A filling head can ride up by 70 when it lands on something. Between times it hangs from one long screw, and a spring takes part of its weight. Both act on the part that I want from you, which sticks out level from the back of the head's square tube, 304, 82.6 across.

From the middle of the tube's back face, seen from above with the tube at the bottom:
- hanging screw, M8, at 20 to the right and 57.7 out; it is set in height and locked by a nut
- spring, 24 outside and 20.4 inside, pushing up at 8 to the left and 46.7 out, round a fixed 15.9 post that has to pass through

Two more posts leave ±40 free sideways. A fixed plate stands 65.7 out, and you slide past it. The head weighs 170 N. Splashes; 40 a year.

Screw and spring act close together, so one flat tab serves both: 68 wide, 65 long, laser-cut from 9.53 plate in 304 and welded to the tube.

The post passes through an 18 hole. That leaves 1 mm all round for the ride up, and the spring, 20.4 inside, still finds a full seat round the hole. The screw has an M8 thread in the tab, more than one diameter deep, with the lock nut under it.

Both holes are made after welding. With so little room round the post, weld distortion would otherwise make it rub.

The length is tight. 65 leaves 0.7 to the fixed plate and only about 3 of metal outside the thread. I accept that, because the load is small: 170 N × 57.7 = 10 N m, about 10 MPa at the weld. The outer corners are rounded by 12.

CAD program (build123d, mm):

```python
"""Head ear."""

from build123d import *

T10 = 9.53
SPRING_X = -8
SPRING_Y = -302
SWITCH_X = 20
SWITCH_Y = -291
EAR_W = 68
EAR_L = 65
EAR_HOLE = 18
HEAD_Y = -390
HEAD = 82.55
UP, DOWN, RIGHT, LEFT, BACK, FRONT = (0, 0, 1), (0, 0, -1), (1, 0, 0), (-1, 0, 0), (0, 1, 0), (0, -1, 0)
ACROSS = {UP: RIGHT, DOWN: RIGHT, FRONT: RIGHT, BACK: LEFT, RIGHT: BACK, LEFT: FRONT}
HANGING = (Align.CENTER, Align.CENTER, Align.MAX)
CUT = Mode.SUBTRACT


def at(x=0, y=0, z=0, way=UP):
    """A place whose own z points that way."""
    return Plane((x, y, z), x_dir=ACROSS[way], z_dir=way).location


def pm(offset, middle=0):
    return (middle - offset, middle + offset)


def grid(xs, ys, zs, way=UP):
    """A place at each combination; any of the three may be one number."""
    xs, ys, zs = [v if isinstance(v, (tuple, list)) else (v,) for v in (xs, ys, zs)]
    return [at(x, y, z, way) for x in xs for y in ys for z in zs]


def holes(d, depth, places):
    with Locations(*places):
        Cylinder(d / 2, depth, align=HANGING, mode=CUT)


def slab(x, y, z, mode=Mode.ADD):
    """A block; each size is (from, to), or a length about 0."""
    spans = [v if isinstance(v, tuple) else pm(v / 2) for v in (x, y, z)]
    with Locations(tuple(sum(s) / 2 for s in spans)):
        Box(*(abs(b - a) for a, b in spans), mode=mode)


with BuildPart() as ear:
    slab(EAR_W, (0, EAR_L), (0, T10))
    fillet(ear.edges().filter_by(Axis.Z).group_by(Axis.Y)[-1], 12)
    holes(EAR_HOLE, T10, grid(SPRING_X, SPRING_Y - HEAD_Y - HEAD / 2, T10))
    holes(8, T10, grid(SWITCH_X, SWITCH_Y - HEAD_Y - HEAD / 2, T10))

result = ear.part
```
